Six loose 6 mm steel balls run in a hollow under a shaker's drive pulley and offset the imbalance of its load. A part is needed to close that hollow and guide the balls. Heights are in mm, upward from the pulley's underside.
- Hollow: 54 across, 8 deep, with a flat ceiling.
- Shaft: 8 mm, on the pulley's axis. Its end stands at 8.5, just above the ceiling, and has an M4 thread.
- The part must also press the pulley upward against the bearing above it.
- The balls must roll freely round the outer wall in a single row, without jamming or falling out.
- A fixed plate lies 1.5 below the pulley; moving parts keep 1 mm away from it.
- Speed: up to 1,400 rpm.
- Quantity: 2,000 a year.

The cap is a thin flange with a thick boss. The boss is 8 mm high and meets the hollow's ceiling. The shaft ends 0.5 mm above that, so the centre screw pulls the cap against the pulley and the pulley against its bearing.

The boss is also the inner wall of the ball track. At 41 mm across it leaves (54 - 41) / 2 = 6.5 mm of width, and the 1.5 mm flange leaves 6.5 mm of height. A 6 mm ball has 0.5 mm of play each way and cannot pass its neighbour. The flange is 53.8 mm across, so the gap at the wall is 0.1 mm and no ball gets out.

The screw's head sits in a recess 9 mm wide and 3.5 mm deep. An M4 button head is 2.2 mm high; on a flat underside it would hit the plate 1.5 mm below.

Every surface is round about one axis, so the cap is turned from aluminium bar and needs no tool of its own.

The model, in FreeCAD:

```python
"""Balancer cap."""

import FreeCAD as App
import Part
from FreeCAD import Vector

PULLEY_Z = 6.5
TRACK_D = 54
TRACK_TOP = 14.5
CAP_T = 1.5
CAP_BOSS_D = 41
CAP_SEAT = 3.5
CAP_D, CAP_RECESS_D, CAP_H = TRACK_D - 0.2, 9, TRACK_TOP - PULLEY_Z

cap = Part.makeCylinder(CAP_D / 2, CAP_T)
cap = cap.fuse(Part.makeCylinder(CAP_BOSS_D / 2, CAP_H)).removeSplitter()
cap = cap.cut(Part.makeCylinder(CAP_RECESS_D / 2, CAP_SEAT))
cap = cap.cut(Part.makeCylinder(2.25, CAP_H + 2, Vector(0, 0, -1)))

result = cap.removeSplitter()
Part.show(result)
```
